- Closes the battery bay in a toy quadcopter's belly and carries the cell. Opened by a child's fingers, without tools.
- Datum: craft's centre line and floor; y to the tail, z up.
- Opening: x ±13.9, y -33 to 35.5, flush with the belly at z 44.5. The bay is 10 mm deep as far as y 22; from there to y 34.5 its roof is open into the tail, which gives a latch room to stand higher.
- Two round stubs, 2.4 mm across, stand in from the side walls to x ±10.85, at y -30.1, z 46.8.
- The rear wall has a window 15 mm wide above a sill 1 mm high and thick, at y 35.5 to 36.5.
- Two cross walls, at y -27.2 to -26.2 and 19.8 to 20.8, reach down to z 45.5 and stop the shut door. Up to z 49.7 they leave the bay's sides free, beyond x ±10.6 at the front one and ±12 at the rear one.
- Cell: 25 x 44 x 8 mm, 17 g, from y -24.2 to 19.8, its underside at z 45.5.
- Load: about 33 N from the cell in a 0.5 m drop.
- It must survive being forced too far open.
- 100,000 a year.

Spring, hinge and plate can be one ABS moulding, which saves parts and assembly.

The plate is 1 mm thick and fills the opening with 0.25 mm of gap at the sides and rear. At the rear a U-shaped spring, 14 mm wide and 1 mm thick, carries a barb that reaches 0.8 mm over the sill. A finger tab below releases it, and two ears on the tab meet the plate before the spring is overbent.

A thin plate would bow under 33 N and draw the barb off the sill. A flange 3.6 mm high therefore runs along both sides and across the foot of the latch. Its sides leave 25.5 mm between them for the 25 mm cell.

The two knuckles clip onto the stubs through mouths of 2.1 mm, narrower than the 2.4 mm stubs. The mouths slant by 25 degrees, so a door forced past its stop levers itself off and can be clipped on again. A slit beside each knuckle frees its front jaw to spring, and the flange starts low there for the same reason.

The model, in build123d:

```python
"""Battery door."""

import math
from build123d import *

SEAM = 57  # height of the parting between the shells
WALL = 1.0
DRAFT, SHUT_OFF = 1.0, 3  # of the walls, and of the faces where the mould's halves meet
ROOT_R = WALL / 2  # in the inside corners of walls
BELLY = 44.5
BAY_HALF = 13.9
BAY_FRONT = -33
BAY_REAR = 35.5
BAY_ROOF = 54.5
HINGE_Y, KNUCKLE_R, KNUCKLE_L, STUB_D = -30.1, 2.3, 2.8, 2.4
KNUCKLE_MOUTH, MOUTH_SLANT = 2.1, 25  # forced past its stop, the door is levered off its two stubs through the slanted mouths before it can break, and clips on again
HINGE_Z = BELLY + KNUCKLE_R
DOOR_GAP = 0.25
DOOR_LIP = 1.6
FLANGE_T, FLANGE_TOP, FLANGE_RAMP = 0.9, HINGE_Z + KNUCKLE_R, 4  # the door's flange keeps it straight under the cell in a hard landing, so that its catch holds
LATCH_W = 14
LATCH_T = 1
LATCH_IN = 29.8
LATCH_OUT = 33.9
LATCH_TOP = 54.8
LATCH_BARB = 0.8
LATCH_EAR, LATCH_TRAVEL = 2.4, 1.4  # the tab's two ears meet the door's plate before the spring yields


def slab(x0, x1, y0, y1, z0, z1, draft=DRAFT):
    """Square, with these sides at z0, and narrowing toward z1 by the draft (widening, if that is negative)."""
    lean = abs(z1 - z0) * math.tan(math.radians(draft))
    rims = [Wire.make_polygon([(x0 + k, y0 + k, z), (x1 - k, y0 + k, z), (x1 - k, y1 - k, z), (x0 + k, y1 - k, z)]) for k, z in ((0, z0), (lean, z1))]
    walls = [Face(Wire.make_polygon([a @ 0, a @ 1, b @ 1, b @ 0])) for a, b in zip(*(rim.order_edges() for rim in rims))]
    return sewn([*walls, *map(Face, rims)])


def sewn(faces):
    return Solid(Shell(faces)).fix()


def both_sides(points):
    return [*points, *((-a, b) for a, b in reversed(points))]


def latch_profile():
    """A sprung U with a barb and a finger tab, seen from the side."""
    top, out, lean = BELLY + WALL, LATCH_OUT + LATCH_T, 0.2
    middle, spring = (LATCH_IN + out) / 2, LATCH_TOP - (out - LATCH_IN) / 2
    with BuildSketch(Plane.YZ.offset(-LATCH_W / 2)) as profile:
        with BuildLine():
            ThreePointArc((LATCH_IN + lean, spring), (middle, LATCH_TOP - lean), (out - lean, spring))
            Polyline((out - lean, spring), (out - 0.05, top + 2.8), (BAY_REAR + LATCH_BARB, top + 0.7), (BAY_REAR + LATCH_BARB, top + 0.3), (out + 0.1, top + 0.05), (out + 0.05, BELLY - 1),
                     (LATCH_OUT + 0.1, BELLY - 1), (LATCH_OUT - lean, spring))
            ThreePointArc((LATCH_OUT - lean, spring), (middle, LATCH_TOP - lean - LATCH_T), (LATCH_IN + LATCH_T + lean, spring))
            Polyline((LATCH_IN + LATCH_T + lean, spring), (LATCH_IN + LATCH_T, top), (LATCH_IN, top), (LATCH_IN + lean, spring))
        make_face()
    return profile.sketch


def latch_room():
    """The latch's width, seen from behind: it narrows toward the top."""
    half, top = LATCH_W / 2, BELLY + WALL
    with BuildPart() as room:
        with BuildSketch(Plane.XZ):
            Polygon(*both_sides([(half, BELLY - 2), (half, top), (half - (SEAM - top) * math.tan(math.radians(SHUT_OFF)), SEAM)]), align=None)
        extrude(amount=2 * BAY_REAR, both=True)
    return room.part


def knuckle_bore():
    """A knuckle's bore, and its mouth with a lead-in, about the hinge's axis."""
    with BuildSketch() as bore:
        Circle(STUB_D / 2 + 0.1)
        Polygon(*both_sides([(KNUCKLE_MOUTH / 2 + 0.4, -KNUCKLE_R - 0.3), (KNUCKLE_MOUTH / 2, -STUB_D / 2), (KNUCKLE_MOUTH / 2, 0)]), align=None, rotation=-MOUTH_SLANT)
    return bore.face()


def door_flange():
    """An upstand along both long edges, beside the cell, and across the latch's foot. It starts low, so that the knuckles stay free to spring."""
    half, start, end, top = BAY_HALF - DOOR_GAP, HINGE_Y + KNUCKLE_R, LATCH_IN + LATCH_T, BELLY + WALL
    with BuildPart() as tray:
        add(slab(FLANGE_T - half, half - FLANGE_T, BAY_FRONT, LATCH_IN, top, BAY_ROOF, -0.6))
        fillet(tray.edges(), ROOT_R)
    with BuildPart() as flange:
        with BuildSketch(Plane.YZ):
            Polygon((start - WALL / 2, top), (end, top), (end, FLANGE_TOP), (start + FLANGE_RAMP, FLANGE_TOP), (start - WALL / 2, HINGE_Z), align=None)
        extrude(amount=half, both=True)
        add(slab(-half, half, BAY_FRONT, end, top, BAY_ROOF, 0.6), mode=Mode.INTERSECT)
        add(tray.part, mode=Mode.SUBTRACT)
    return flange.part


half, bore = BAY_HALF - DOOR_GAP, knuckle_bore()
with BuildPart() as latch:
    extrude(latch_profile(), amount=LATCH_W, dir=(1, 0, 0))
    add(latch_room(), mode=Mode.INTERSECT)
with BuildPart() as door:
    with BuildSketch(Plane.XY.offset(BELLY)):
        with Locations((0, HINGE_Y - DOOR_LIP)):
            Rectangle(2 * half, BAY_REAR - DOOR_GAP - HINGE_Y + DOOR_LIP, align=(Align.CENTER, Align.MIN))
        with Locations((-half, HINGE_Y), (half, HINGE_Y)):
            Rectangle(2 * KNUCKLE_L, 2 * DOOR_LIP, align=(Align.CENTER, Align.MAX), mode=Mode.SUBTRACT)
        with Locations((0, LATCH_IN + LATCH_T)):
            Rectangle(LATCH_W + 2, 10, align=(Align.CENTER, Align.MIN), mode=Mode.SUBTRACT)
        with Locations((0, LATCH_OUT + 0.1 - LATCH_TRAVEL)):
            Rectangle(LATCH_W + 2 * LATCH_EAR + 2, 10, align=(Align.CENTER, Align.MIN), mode=Mode.SUBTRACT)
        with Locations((0, LATCH_OUT + 0.1)):  # the tab's ears
            Rectangle(LATCH_W + 2 * LATCH_EAR, LATCH_T - 0.1, align=(Align.CENTER, Align.MIN))
    extrude(amount=WALL)
    with BuildSketch(Plane.YZ.offset(half), Plane.YZ.offset(KNUCKLE_L - half)):  # knuckles
        with Locations((HINGE_Y, HINGE_Z)):
            Circle(KNUCKLE_R)
            Rectangle(KNUCKLE_R, KNUCKLE_R, align=(Align.MIN, Align.MAX))
    extrude(amount=-KNUCKLE_L)
    for side in (-1, 1):  # each knuckle's bore, and a slit that frees its front jaw
        with BuildSketch(Plane.YZ.offset(side * (half - KNUCKLE_L / 2))), Locations((HINGE_Y, HINGE_Z)):
            add(bore)
        extrude(amount=KNUCKLE_L / 2, both=True, mode=Mode.SUBTRACT)
        with Locations((side * (half - KNUCKLE_L - 0.5), HINGE_Y + KNUCKLE_MOUTH / 2, BELLY)):
            Box(1, KNUCKLE_L, WALL, align=(Align.CENTER, Align.MAX, Align.MIN), mode=Mode.SUBTRACT)
    add([latch.part, door_flange()])

result = door.part
```
